Cooling water at 3 bar and 8 l/min has to be shared among seven valves in a row. From the first valve's axis the others stand at 59, 183, 307, 431, 555 and 679 mm. Each sits on a welded stub, 14 mm outside and 8 mm inside, on top of this piece. The feed enters from the front at 245 mm through a stub of the same size. Clamps at 123 and 619 mm hold the piece down, each with two M6 screws 80 mm apart; the valve row runs 8 mm behind the clamps' centreline. The cabinet below ends at 693 mm, and the drain at that end should run off beyond it. Both ends get welded caps. Forty a year.

Stubs weld best to flat faces, so I choose box section over round tube: 60 × 20 × 2 mm in stainless 304. Sixty millimetres fits between the clamp screws with 7 mm to spare on each side. With 3 mm corner radii the 20 mm side keeps 14 mm of flat, just enough for the feed stub.

Pressure settles the wall. Across the 56 mm inner width, 0.3 × 56² / (2 × 2²) gives 118 N/mm² at the edges; a 1.5 mm wall would see 217, about the yield limit of 304. The inside, 56 × 16 mm, slows the water to 0.15 m/s, so every valve gets the same pressure.

It is sawn to 863 mm, starting 20 mm before the first valve and ending 150 mm past the cabinet. Eight 8 mm holes are drilled, seven above and one in front.

CAD program (OpenSCAD, mm):

```openscad
// Supply manifold. x = 0 is its sawn end, 20 mm before the first valve's axis; y = 0 is the clamps' centreline and z = 0 the underside.

$fn = 96;

eps = 0.01;

GEAR_X = 522;
CASE_L = 316;
LANTERN_X = GEAR_X + CASE_L;
LANTERN_L = 132;
BARREL_X = LANTERN_X + LANTERN_L;
SEGMENT_L = 124;
SEGMENTS = 7;
ZONES = [for (k = [0 : SEGMENTS - 1]) BARREL_X + k * SEGMENT_L];
WATER_X = 12;
SUPPLY_X = [1027, 1890];
SUPPLY_Y = -140;
SUPPLY_BOX = [60, 20, 2];
VALVE_Y = -132;
VALVES = [SUPPLY_X[0] + 20, for (k = [1 : SEGMENTS - 1]) ZONES[k] + WATER_X];  // the feed zone has a hand valve
RISER_X = 1292;

function about(size, middle = 0) = [middle - size / 2, middle + size / 2];

// A block between three pairs of limits, its edges along x rounded by r.
module block(x, y, z, r) {
    translate([x[0], 0, 0])
        rotate([90, 0, 90])
            linear_extrude(x[1] - x[0])
                offset(r) offset(delta = -r)
                    translate([y[0], z[0]])
                        square([y[1] - y[0], z[1] - z[0]]);
}

module supply_manifold() {
    width = SUPPLY_BOX[0];
    high = SUPPLY_BOX[1];
    wall = SUPPLY_BOX[2];
    length = SUPPLY_X[1] - SUPPLY_X[0];

    difference() {
        block([0, length], about(width), [0, high], r = 3);
        block([-eps, length + eps], about(width - 2 * wall), [wall, high - wall], r = 1);

        for (x = VALVES)
            translate([x - SUPPLY_X[0], VALVE_Y - SUPPLY_Y, high - wall - eps])
                cylinder(d = 8, h = wall + 2 * eps);

        translate([RISER_X - SUPPLY_X[0], -width / 2 - eps, high / 2])
            rotate([-90, 0, 0])
                cylinder(d = 8, h = wall + 2 * eps);
    }
}

supply_manifold();
```
